- Stands between the two deck plates of a robot base and holds a sprung plunger against a drive ball.
- Datum: the top face of the lower plate, on the bar's centre line.
- The upper plate's underside is at 126 mm. Each plate has one hole for an M6 countersunk screw on the centre line.
- Plunger: thread M24 x 1.5, axis level at 32 mm height. It is screwed in from outside and pushes back with 320 N.
- Ball: 100 mm across, centre at 32 mm height and 53 mm from the bar's inner face. It must not touch the bar.
- An M5 earth screw goes in from outside at 82 mm height.
- Dry indoor use; 24 needed a year.

An M24 thread does not fit in a slim post, so the bar has a foot 30 mm wide and 50 high, which leaves 3 mm beside the thread. Above it 20 mm is enough, and the mill narrows the bar there. It is sawn from 30 x 12 flat bar, so both broad faces stay as supplied.

The plunger bends the bar between the plates: 320 x 32 x 94 / 126 = 7,600 N mm. Beside the thread 6 mm of width remains, 12 thick, or 144 mm³. That gives 53 MPa, about a fifth of what 6061-T6 yields at. The 12 mm thickness is also the plunger's length of thread, eight turns.

Both ends are tapped M6, 14 mm deep, for the plates' screws. The M5 earth thread goes right through. All threads are drilled in one jig.

CAD program (build123d, mm):

```python
"""Spacer bar."""

import math
from typing import NamedTuple
from build123d import *

PITCH = {2.5: 0.45, 3: 0.5, 4: 0.7, 5: 0.8, 6: 1, 8: 1.25, 16: 1.5, 20: 1.5, 24: 1.5}  # M16, M20 and M24 are fine threads
PLATE_T, LOWER_Z, UPPER_Z = 6, 12, 144  # undersides
BAY_Z = LOWER_Z + PLATE_T
BALL_R = 50
SPACER_BAR = (20, 12)
BAR_FOOT = (30, 50)
BAR_SCREW_Z = 100
PLUNGER = (24, 20, 18, 14, 0.4)  # its thread and length; its roller's diameter, width and crown
UP = Vector(0, 0, 1)
DOWN = Vector(0, 0, -1)
FRONT = Vector(0, -1, 0)
BACK = Vector(0, 1, 0)
ON_FLOOR = (Align.CENTER, Align.CENTER, Align.MIN)


class Bore(NamedTuple):
    """A drilled hole: its mouth, its way, the drill and its full depth, the thread and its depth, the countersink."""
    at: Vector
    along: Vector
    d: float
    depth: float
    tap: float = 0
    tap_depth: float = 0
    sink: float = 0
    reamed: bool = False
    flat: bool = False  # a counterbore

    pitch = property(lambda h: round(h.tap - h.d, 2))

    def seen_from(self, place):
        return self._replace(at=point(place, self.at), along=way(place, self.along))


def point(place, *at):
    return (place * Pos(Vector(*at))).position


def way(place, *along):
    return point(place, *along) - place.position


def frame(at, z_dir, x_dir=None):
    return Location(Plane(Vector(at), x_dir=x_dir, z_dir=Vector(z_dir)))


def tapped(at, along, m, depth, through=False, fine=None):
    pitch = fine or PITCH[m]
    thread = depth + 2 * pitch * through
    return Bore(Vector(at), Vector(along), m - pitch, thread + 2 * pitch, m, thread)


def drill(holes):
    """Takes the holes out of the part that is being built."""
    cutters = []
    for h in holes:
        r, mouth = h.d / 2, (h.tap or h.d) / 2
        steps = [(h.sink / 2 + 0.5, -0.5), (mouth, h.sink / 2 - mouth)] if h.sink else [(mouth, -0.5 * (mouth > 1))]
        steps += [(mouth, h.tap_depth), (r, h.tap_depth)] if h.tap else []
        cutters.append(frame(h.at, h.along) * Solid.revolve(half_section([(0, steps[0][1]), *steps, (r, h.depth), (0, h.depth + 0.6 * r * (not h.flat))]), 360, Axis.Z))
    add(cutters, mode=Mode.SUBTRACT)


def chamfered(corners):
    """A closed outline of (a, b) or (a, b, chamfer) corners, as plain points."""
    points = []
    for k, (a, b, *cut) in enumerate(corners):
        for c, d, *_ in (corners[k - 1], corners[(k + 1) % len(corners)])[:2 if cut else 1]:
            share = cut[0] / math.dist((a, b), (c, d)) if cut else 0
            points.append((a + (c - a) * share, b + (d - b) * share))
    return points


def half_section(corners):
    """The face that a turned piece is revolved from; corners are radius, z and chamfer."""
    return Face(Wire.make_polygon([(r, 0, z) for r, z in chamfered(corners)]))


def spacer_bar_holes():
    height, half = UPPER_Z - BAY_Z, SPACER_BAR[1] / 2
    return [tapped((0, 0, 0), UP, 6, 14), tapped((0, 0, height), DOWN, 6, 14), tapped((0, half, BALL_R - BAY_Z), FRONT, PLUNGER[0], SPACER_BAR[1], True),
            tapped((0, -half, BAR_SCREW_Z - BAY_Z), BACK, 5, SPACER_BAR[1], True)]


with BuildPart() as bar:
    Box(*SPACER_BAR, UPPER_Z - BAY_Z, align=ON_FLOOR)
    Box(BAR_FOOT[0], SPACER_BAR[1], BAR_FOOT[1], align=ON_FLOOR)
    drill(spacer_bar_holes())

result = bar.part
```
